Body of a bench mini centrifuge. Sizes in mm from the spin axis (x to the rear) and the bench (z).

- Drive: three rubber bushes in 10 holes, 2 thick, mid-plane z 46.5, radius 25.3, at 60°, 180° and 300°. The 27.7 motor hangs between them and sways 1.
- Lid: pin 2.5 at x 53, z 48, in a block 54 wide, with a torsion spring 4.9 x 15 round it. Rim seat rises from z 30 (x -72) to z 41 (x 25). A lug 3.5 x 2.7 enters at (16.3, -55.7). A tongue 12.6 wide hangs into the latch pocket, down to z 39.5 between x -72.6 and -68.6.
- Latch: pin 2 x 18 at x -70.5, z 26.5; its spring pushes up at x -58, z 45.5, with 10 N.
- Bottom plate at z 7.2, with a rubber edge at z 4.5 on which the body's rim stands: 3.5 screws at (-47, ±29), (41, ±36).
- Board top z 19.6: 2.9 screws at (44, 12), (43, -21), (12, -44).
- Rear plug opening 11.5 at z 26.1; front M8 button at z 17.
- Label glued on the deck: a band 17 wide, at radius 39 round (-17.5, 0), 50° to each side of the front.
- 50 N through the lid; spills; 70% ethanol.
- 170 x 140 at most; 30,000 a year.

So many seats in one shell call for injection moulding, and ABS is tough and cheap enough for it. How it stands years of wiping with 70% ethanol is to be tested. Walls are 2 mm, and the outside is about 150 x 126 mm.

Most features draw up or down. The latch pin lies under two arches and on two cradles, so its bearing needs no side core. Slides are left for the holes that truly face sideways: button, plug and hinge pin.

The deck stands at z 47.5, which puts its 2 mm wall on the bushes' mid-plane. The motor opening has a radius of 15.5, leaving 1.65 mm round the motor for its sway. A collar 3 mm high round that opening keeps spills on the deck out of it. Two slots still let drips through onto the board: the lug's, 9 x 7.1 mm, and the spring's, 9 x 1.8 mm. Neither can be closed, as the lug and the spring's leg move in them, so the body alone doesn't keep spills off the board. The board's designer is therefore asked for a polyurethane coating, 0.03 to 0.13 mm thick, on both faces and over all solder joints. Connectors can't be coated inside, so they are to stand clear of both slots, and the switch under the lug is to be a sealed one. The body's bosses fit the coated board as they are.

The hinge block is hollow for the spring, with ends 4 mm thick that carry the pin. Screw bosses are 7 mm and 5.8 mm across at the foot. The two tall front ones are also cored from above, to keep their plastic thin.

CAD program (CadQuery, mm):

```python
"""Housing."""

import math
import cadquery as cq

WALL = 2
DRAFT = 1
RIB_DRAFT = 0.6
EDGE_R = 0.8
SKIRT = [(0, 89.8, 60.6, 63.1, 2.7), (10, 89.1, 60.3, 62.8, 2.7), (20, 87.1, 59.9, 62.3, 2.7), (30, 83.5, 59.4, 61.6, 2.7),
         (40, 78.7, 58.9, 60.8, 2.7), (50, 73.8, 58.4, 59.9, 2.7), (60, 69, 57.9, 59, 2.7)]
PLINTH = [(26, 79.5, 55, 57.5, 2.7), (50, 68, 52, 52.5, 2.7)]
RIM_Z = 4.5
DECK_Z = 47.5
SEAT = [(-72, 30), (-25, 35), (25, 41)]  # the lid's seat rises from front to rear
SEAT_FRONT, SEAT_REAR = SEAT[0][1], SEAT[-1][1]
DECK_CORNER = [(23, 70), (37, 27)]  # the deck is cut back beside the hinge
HINGE_X = 53
HINGE_Z = 48
KNUCKLE_R = 4.9
HINGE_HALF = DECK_CORNER[1][1]
EAR_HALF = 32.5
KNUCKLE_WALL = 4.2
HINGE_PIN = 2.5
PIN_PLAY = 0.2
PIN_TIGHT = 0.02  # the hinge pin holds by knurls or grooves that stand 0.15 over this, and its hole is drawn plain
COIL_WIRE = 0.9
COIL_PITCH = 1
COIL_TURNS = 14
FOOT_LEAN = 4
LID_LEAN = 35
COIL_ANGLE = 360 * COIL_TURNS + LID_LEAN - FOOT_LEAN
COIL_L = COIL_PITCH * COIL_ANGLE / 360
LATCH_X = -70.5
LATCH_Z = 26.5
POCKET_FRONT, POCKET_BACK, POCKET_HALF, POCKET_SILL = -79.5, -66.8, 7, 36
CRADLE_W = 2.5
LATCH_PIN = (2, 18)
KEEPER_AT, KEEPER_Z = (LATCH_X + 1.5, 12), LATCH_Z + 1.2  # a screw whose head keeps the loose pin in
TAIL_X = -58
SLOT_X, SLOT_W, SLOT_Y, SLOT_TOP = 14.5, 9, (-57.6, -50.5), 43.3
BOARD_Z, BOARD_T = 18, 1.6
BOARD_TOP = BOARD_Z + BOARD_T
BOARD_SCREWS = [(44, 12), (43, -21), (12, -44)]
SOCKET_Z = BOARD_TOP + 6.5
SOCKET_HOLE = 11.5
POWER_AT = cq.Location((-85.8, 0, 17), (0, 1, 0), -75)  # the switch's sunk seat, square to the leaning front wall
POWER_CAP = 12.3
POWER_BARREL = 8
POWER_PANEL = 1.4
BALLAST_Z = 3.2
BALLAST_T = 4
BALLAST_TOP = BALLAST_Z + BALLAST_T
CASE_SCREWS = [(x, side * y) for x, y in ((-47, 29), (41, 36)) for side in (-1, 1)]
CASE_SCREW, SMALL_SCREW, PILOT = (3.5, 16), (2.9, 9.5), 0.8
BOSSES = [(CASE_SCREWS, BALLAST_TOP, CASE_SCREW, 30.5), (BOARD_SCREWS, BOARD_TOP, SMALL_SCREW, 24.5), ([KEEPER_AT], KEEPER_Z, SMALL_SCREW, 10.2)]
MOUNT_R = 25.3
MOUNTS = 3
MOTOR_GAP_R = 15.5
MOUNT_HOLE = 10
MOUNT_Z = DECK_Z - WALL / 2


def ring(z, front, rear, side, full):
    """A level outline: half an ellipse in front, fuller corners behind."""
    points = []
    for k in range(24):
        c, s = math.cos(k * math.pi / 12), math.sin(k * math.pi / 12)
        reach, n = (rear, full) if c > 0 else (front, 2)
        bulge = (abs(c) ** n + abs(s) ** n) ** (-1 / n)
        points.append(cq.Vector(reach * c * bulge, side * s * bulge, z))
    return cq.Wire.assembleEdges([cq.Edge.makeSpline(points, periodic=True, parameters=list(range(25)))])


def shell(rows, inset=0):
    """The solid through the rows, or the one that lies inset within it."""
    rings = []
    for k, row in enumerate(rows):
        below, above = rows[max(k - 1, 0)], rows[min(k + 1, len(rows) - 1)]
        leans = [math.atan2(below[i] - above[i], above[0] - below[0]) for i in (1, 2, 3)]
        drop = inset * math.sin(sum(leans) / 3)
        rings.append(ring(row[0] - drop, *(r - (inset - drop * math.sin(a)) / math.cos(a) for r, a in zip(row[1:4], leans)), row[4]))
    return cq.Workplane(obj=cq.Solid.makeLoft(rings))


def under_seat(drop, floor, reach=120):
    """All that lies between a floor and the lid's seat."""
    wave = [(x, z - drop) for x, z in SEAT]
    return (
        cq.Workplane("XZ")
        .moveTo(*wave[0])
        .spline(wave[1:], tangents=[(1, 0), (1, 0)], includeCurrent=True)
        .lineTo(reach, wave[-1][1])
        .lineTo(reach, floor)
        .lineTo(-reach, floor)
        .lineTo(-reach, wave[0][1])
        .close()
        .extrude(reach, both=True)
    )


def wedge(x0, x1, z0, half0, z1, half1):
    """A bar along x whose half width changes with its height."""
    return (
        cq.Workplane("YZ", origin=(x0, 0, 0))
        .polyline([(-half0, z0), (half0, z0), (half1, z1), (-half1, z1)])
        .close()
        .extrude(x1 - x0)
    )


def turned(profile):
    """A profile of (radius, height) points, revolved about z."""
    return cq.Workplane("XZ").polyline(profile).close().revolve(360, (0, 0, 0), (0, 1, 0))


def slope(height, angle=DRAFT):
    return height * math.tan(math.radians(angle))


def block(x, y, z, length, width, height, draft=RIB_DRAFT):
    """A block that stands on z, centred on (x, y), and widens upwards by its draft."""
    grow = 2 * slope(height, draft)
    return (
        cq.Workplane("XY", origin=(x, y, z))
        .rect(length, width)
        .workplane(offset=height)
        .rect(length + grow, width + grow)
        .loft()
    )


def cone(x, y, z, r0, r1, height):
    """An upright cone that stands on z."""
    return cq.Workplane(obj=cq.Solid.makeCone(r0, r1, height, cq.Vector(x, y, z)))


def polar(centre, r, angle):
    """The point of a circle at an angle."""
    a = math.radians(angle)
    return centre[0] + r * math.cos(a), centre[1] + r * math.sin(a)


def deck_plan(inset):
    """The deck and the hinge block seen from above, as a drafted prism."""
    half = [(-100, 70), *DECK_CORNER, (70, HINGE_HALF)]
    return (
        cq.Workplane("XY", origin=(0, 0, SEAT_REAR - 18))
        .polyline([(x, -y) for x, y in half] + half[::-1])
        .close()
        .offset2D(slope(18, 2) - inset, "intersection")
        .extrude(36, taper=2)
    )


def housing_form(inset):
    """Skirt, plinth and hinge block as one solid: the outside, or the room within."""
    above = cq.Workplane("XY", origin=(0, 0, DECK_Z - inset)).box(300, 300, 30, centered=(True, True, False))
    upper = shell(PLINTH, inset).cut(above)
    if not inset:
        upper = upper.faces(">Z").edges().fillet(EDGE_R)
    r, foot = KNUCKLE_R - inset, HINGE_Z - 12
    hinge, blend_r = (HINGE_X, HINGE_Z), 3.7 + inset
    blend = polar(hinge, r + blend_r, 160)
    blend_end = polar(blend, blend_r, 280)
    knuckle = (
        cq.Workplane("XZ")
        .moveTo(*polar(hinge, r, DRAFT))
        .threePointArc(polar(hinge, r, 80), polar(hinge, r, 160))
        .threePointArc(polar(blend, blend_r, 310), blend_end)  # it sweeps down into the deck
        .lineTo(blend_end[0] - 1, foot)
        .lineTo(HINGE_X + r + slope(12), foot)
        .close()
        .extrude(40, both=True)
    )
    upper = upper.union(knuckle).intersect(deck_plan(inset)).intersect(shell(SKIRT, inset + 0.4))

    form = shell(SKIRT, inset).intersect(under_seat(inset, RIM_Z - inset))
    if not inset:
        form = (
            form.edges()
            .filter(lambda e: e.geomType() == "BSPLINE" and e.Center().z > SEAT_FRONT - 1)
            .fillet(EDGE_R)
        )
    return form.union(upper)


def latch_pocket(floor):
    """The opening in the plinth's front that takes the latch and the lid's tongue."""
    inset = 2 * slope(POCKET_SILL - floor, RIB_DRAFT)
    return block((POCKET_FRONT + POCKET_BACK) / 2, 0, floor,
                 POCKET_BACK - POCKET_FRONT - inset, 2 * POCKET_HALF - inset, DECK_Z + 5 - floor)


def power_opening():
    """A level hole for the leaning barrel, and a well that the cap sinks into."""
    x, y, z = (POWER_AT * cq.Location((0, 0, -POWER_PANEL / 2))).toTuple()[0]
    well_at = (POWER_AT * cq.Location((0, 0, 1))).toTuple()[0]
    outside = cq.Workplane(cq.Plane(POWER_AT)).box(100, 100, 100, centered=(True, True, False))
    barrel = cq.Workplane("YZ", origin=(x + 3, y, z)).circle(POWER_BARREL / 2 + 0.25).extrude(-8)
    return (
        cq.Workplane("YZ", origin=well_at)
        .circle(POWER_CAP / 2 + 0.5)
        .extrude(30, both=True)
        .intersect(outside)
        .union(barrel)
    )


def socket_opening():
    return cq.Workplane("YZ", origin=(SKIRT[0][2] - 4, 0, SOCKET_Z)).circle(SOCKET_HOLE / 2).extrude(30)


def spring_slot():
    """The lid spring's leg swings in this slot in the hinge block"""
    return block(HINGE_X + 2, COIL_L / 2, HINGE_Z - 2, 9, 2 * COIL_WIRE, 2 * KNUCKLE_R, DRAFT)


def boss_hollows():
    """The tall front bosses are also cored from above, where the label covers them"""
    return [cone(x, y, DECK_Z - 8, 2, 2.15, 9) for x, y in CASE_SCREWS[:2]]


def pilot(x, y, z, screw, deep):
    """A drafted hole for a thread-forming screw."""
    r = PILOT * screw[0] / 2 + 0.05
    return cone(x, y, z, r, r - slope(deep, RIB_DRAFT), deep)


def make_housing():
    ceiling, cheek_foot = DECK_Z - WALL, LATCH_Z - 3
    pocket_x = (POCKET_FRONT + POCKET_BACK) / 2

    room = housing_form(WALL)
    for places, foot, screw, deep in BOSSES:
        for x, y in places:
            room = room.cut(cone(x, y, foot, screw[0], screw[0] + slope(45, RIB_DRAFT), 45))
            room = room.union(pilot(x, y, foot, screw, deep))
    # cheeks and back wall of the latch pocket
    room = room.cut(block(pocket_x + 1.5, 0, cheek_foot, POCKET_BACK - POCKET_FRONT, 2 * (POCKET_HALF + 1.7), 25))
    for side, foot in ((-1, cheek_foot), (1, KEEPER_Z)):  # an end stop for the latch pin, and a web to its keeper's boss
        room = room.cut(block(LATCH_X + 0.4, side * (LATCH_PIN[1] / 2 + 0.3), foot, 5, 2.4, 20))
    room = room.union(wedge(POCKET_BACK - 1, POCKET_BACK + 3, cheek_foot - 1, 4.3, POCKET_SILL, 4))  # doorway for the latch's tail
    for s in (-1, 1):  # thick ends of the hinge block
        room = room.cut(block(HINGE_X + 1, s * (HINGE_HALF - KNUCKLE_WALL / 2), HINGE_Z - KNUCKLE_R,
                              11, KNUCKLE_WALL, 2 * KNUCKLE_R))
    room = room.cut(cone(TAIL_X, 0, ceiling - 6, 2, 2.2, 7))  # spring peg
    nut_flat = cq.Plane(POWER_AT * cq.Location((3, 0, -POWER_PANEL)))  # flat for the button's nut
    room = room.cut(cq.Workplane(nut_flat).box(21, 26, 4, centered=(True, True, False)))

    housing = housing_form(0).cut(room)
    housing = housing.union(
        turned([(0, DECK_Z - 1), (MOTOR_GAP_R + 1.7, DECK_Z - 1), (MOTOR_GAP_R + 1.5, DECK_Z + 3), (0, DECK_Z + 3)])
    )  # spill collar
    housing = housing.cut(cone(0, 0, ceiling - 1, MOTOR_GAP_R, MOTOR_GAP_R + 0.2, 8))
    housing = housing.cut(
        cq.Workplane("XY", origin=(0, 0, MOUNT_Z))
        .polarArray(MOUNT_R, 60, 360, MOUNTS)
        .circle(MOUNT_HOLE / 2)
        .extrude(WALL, both=True)
    )
    housing = housing.cut(latch_pocket(cheek_foot - 1))

    # the pin lies under two arches and on two cradles
    latch = (LATCH_X, 0, LATCH_Z)
    housing = housing.cut(
        cq.Workplane("XY", origin=latch).rect(LATCH_PIN[0] + PIN_PLAY, LATCH_PIN[1] + 0.6).extrude(-4)
    )
    cradle_y = POCKET_HALF - CRADLE_W / 2 - 0.05
    housing = housing.union(
        cq.Workplane("XY", origin=latch).pushPoints([(0, -cradle_y), (0, cradle_y)]).rect(6, CRADLE_W).extrude(-3)
    )
    housing = housing.cut(
        cq.Workplane("XZ", origin=latch)
        .circle((LATCH_PIN[0] + PIN_PLAY) / 2)
        .extrude((LATCH_PIN[1] + 0.6) / 2, both=True)
    )

    # slot for the lid's lug
    housing = housing.cut(block(SLOT_X, sum(SLOT_Y) / 2, SEAT_REAR - 4, SLOT_W, SLOT_Y[1] - SLOT_Y[0],
                                SLOT_TOP - SEAT_REAR + 4, -DRAFT))
    for opening in (power_opening(), socket_opening(), spring_slot(), *boss_hollows()):
        housing = housing.cut(opening)
    return housing.cut(
        cq.Workplane("XZ", origin=(HINGE_X, 0, HINGE_Z))
        .circle((HINGE_PIN - PIN_TIGHT) / 2)
        .extrude(EAR_HALF, both=True)
    )


result = make_housing()
```
